Heights run up the steering axis from the level of the front axle.

- Job: joins the fork crown of a three-wheeled delivery vehicle to its steering drive.
- Crown: 28 mm bore from 266 to 298 mm, with a 5 mm keyway. An M8 screw and washer pull from below.
- Shaft seal for a 32 mm shaft: 362 to 369 mm.
- Two taper roller bearings, 25 mm bore: 369 to 384 and 447 to 462 mm.
- Encoder ring, 25 mm bore: 462 to 469 mm. M24 × 1.5 nut: 469 to 481 mm.
- Coupling hub: 14 mm bore, resting on a shoulder at 484 mm, with a 5 × 5 × 18 mm key centred at 495 mm. The shaft may reach 506 mm.
- Both keys face the same way, since they set the wheel straight.
- Loads: 1,000 N across the axis at height 0; 50 N m peak torque.
- Fifty a year; road spray at the lower end.

The lower bearing seat decides the material. The kerb load gives 1,000 N × 369 mm = 369 N m there; on 25 mm diameter that is 241 MPa. Mild steel would yield, so the shaft is 42CrMo4, which in its tempered state yields at well over twice that. A sharp root in the shoulder under this bearing would raise the 241 MPa at least threefold, to 723 MPa, and repeated kerb strikes could start a crack. That root therefore has a polished 0.5 mm radius, which clears the bearing's 0.6 mm corner; the stress peaks at about 2.7 × 241 = 651 MPa, against a yield of about 750 MPa. In fatigue, only about 0.8 of the rise counts at so small a radius: 1 + 0.8 × 1.7 = 2.36, and 2.36 × 241 = 569 MPa. Kerbs push the wheel back, so each strike counts as a swing from 0 to 569 MPa, which is 284 MPa either side of a mean of 284 MPa. With a fatigue limit of about 450 MPa when polished and a tensile strength of 1,000 MPa, 284/450 + 284/1,000 = 0.92, below the 1 at which cracks are to be expected. With the sharp root, which counts about threefold even in fatigue, it would be about 362/450 + 362/1,000 = 1.17.

The diameters step down from a 32 mm body, so every part slides on from an end. The body's lower shoulder sits on the crown, and the M8 screw pulls it tight through an 18 mm deep thread. Its upper shoulder carries the lower bearing. The crown seat is 0.05 mm oversize for a press fit.

At the 14 mm end, 50 N m gives 93 MPa in torsion before the keyway's effect.

The shaft is turned in two chuckings, with the bearing seats cut against the tailstock so that they run true together. Both keyways are then milled on the same side.

CAD program (build123d, mm):

```python
"""Steerer."""

import functools
import math
from build123d import *

def sin(degrees):
    return math.sin(math.radians(degrees))


def cos(degrees):
    return math.cos(math.radians(degrees))


PITCH = {3: 0.5, 4: 0.7, 5: 0.8, 6: 1, 8: 1.25, 10: 1.5}
KEY = 5  # DIN 6885 keys, 5 x 5
KEY_SUNK = 3
CROWN_LOW = 266
CROWN_TOP = 298
STEERER_SEAT = 28
CROWN_MIDDLE = (CROWN_LOW + CROWN_TOP) / 2
SEAL = (32, 47, 7)
HEAD_LOW = 362
HEAD_TOP = 462
LOWER_BEARING = HEAD_LOW + SEAL[2]
ROOT_R = 0.5  # polished; it clears the lower bearing's 0.6 corner
SHAFT_D = 14
SHAFT_LOW = 484
SHAFT_TOP = 506
STEERER_KEY = 495
STEERER = [(0, CROWN_LOW + 1), (STEERER_SEAT / 2 + 0.025, CROWN_LOW + 1, 1), (STEERER_SEAT / 2 + 0.025, CROWN_TOP), (16, CROWN_TOP), (16, LOWER_BEARING, 0.5), (12.5, LOWER_BEARING), (12.5, HEAD_TOP + 3.5), (12, HEAD_TOP + 4),
           (12, SHAFT_LOW, 1), (SHAFT_D / 2 - 0.01, SHAFT_LOW), (SHAFT_D / 2 - 0.01, SHAFT_TOP, 0.5), (0, SHAFT_TOP)]
KEY_L = 18
piece = functools.cache
HIGH = (Align.CENTER, Align.CENTER, Align.MAX)
UP = (0, 0, 1)
DOWN = (0, 0, -1)


def spot(origin, z_dir=UP, x_dir=None):
    """A place whose z axis points along z_dir."""
    return Location(Plane(origin=origin, x_dir=x_dir, z_dir=z_dir))


def chamfered(section):
    """The corners of a section, each chamfer as two points."""
    points = []
    for k, corner in enumerate(section):
        here = Vector(*corner[:2])
        if len(corner) == 2:
            points.append(here)
        else:
            points += [here + (Vector(*section[n % len(section)][:2]) - here).normalized() * corner[2] for n in (k - 1, k + 1)]
    return [(p.X, p.Y) for p in points]


def outline(corners, plane=Plane.XY):
    """A sketch through corners (u, v) or (u, v, fillet radius)."""
    with BuildSketch(plane) as s:
        with BuildLine():
            Polyline([c[:2] for c in corners], close=True)
        make_face()
        for c in corners:
            if len(c) == 3:
                fillet(s.vertices().sort_by_distance((c[0], c[1], 0))[0], c[2])
    return s.sketch


def spin(section, mode=Mode.ADD):
    revolve(outline(chamfered(section), Plane.XZ), Axis.Z, mode=mode)


def on(points, z, way=UP):
    return [spot((x, y, z), way) for x, y in points]


def drill(places, d, depth):
    """Holes that enter at the places, against their z axes."""
    with Locations(places):
        Cylinder(d / 2, depth, align=HIGH, mode=Mode.SUBTRACT)


def pointed(places, d, depth):
    """Blind holes that end in the point of a 140 degree drill."""
    drill(places, d, depth)
    with Locations([at * Pos(0, 0, -depth) for at in places]):
        Cone(0, d / 2, d / 2 * sin(20) / cos(20), align=HIGH, mode=Mode.SUBTRACT)


def tapped(places, d, depth):
    """Blind tapped holes; the drill goes three pitches deeper."""
    drill(places, d, depth)
    pointed(places, d - PITCH[d], depth + 3 * PITCH[d])


def key_seat(radius, at, length):
    """A keyway in the +x side of a shaft along z."""
    with BuildSketch(Plane.YZ.offset(radius - KEY_SUNK)) as s:
        with Locations((0, at)):
            SlotOverall(length, KEY, rotation=90)
    extrude(s.sketch, amount=KEY_SUNK + 1, mode=Mode.SUBTRACT)


CROWN_THREAD = 18


@piece
def make_steerer():
    with BuildPart() as p:
        spin(STEERER)
        fillet([e for e in p.edges().filter_by(GeomType.CIRCLE) if abs(e.center().Z - LOWER_BEARING) < 0.01 and math.isclose(e.radius, 12.5)], ROOT_R)
        tapped(on([(0, 0)], CROWN_LOW + 1, DOWN), 8, CROWN_THREAD)
        key_seat(SHAFT_D / 2, STEERER_KEY, KEY_L)
        key_seat(STEERER_SEAT / 2, CROWN_MIDDLE, KEY_L)
    return p.part


result = make_steerer()
```
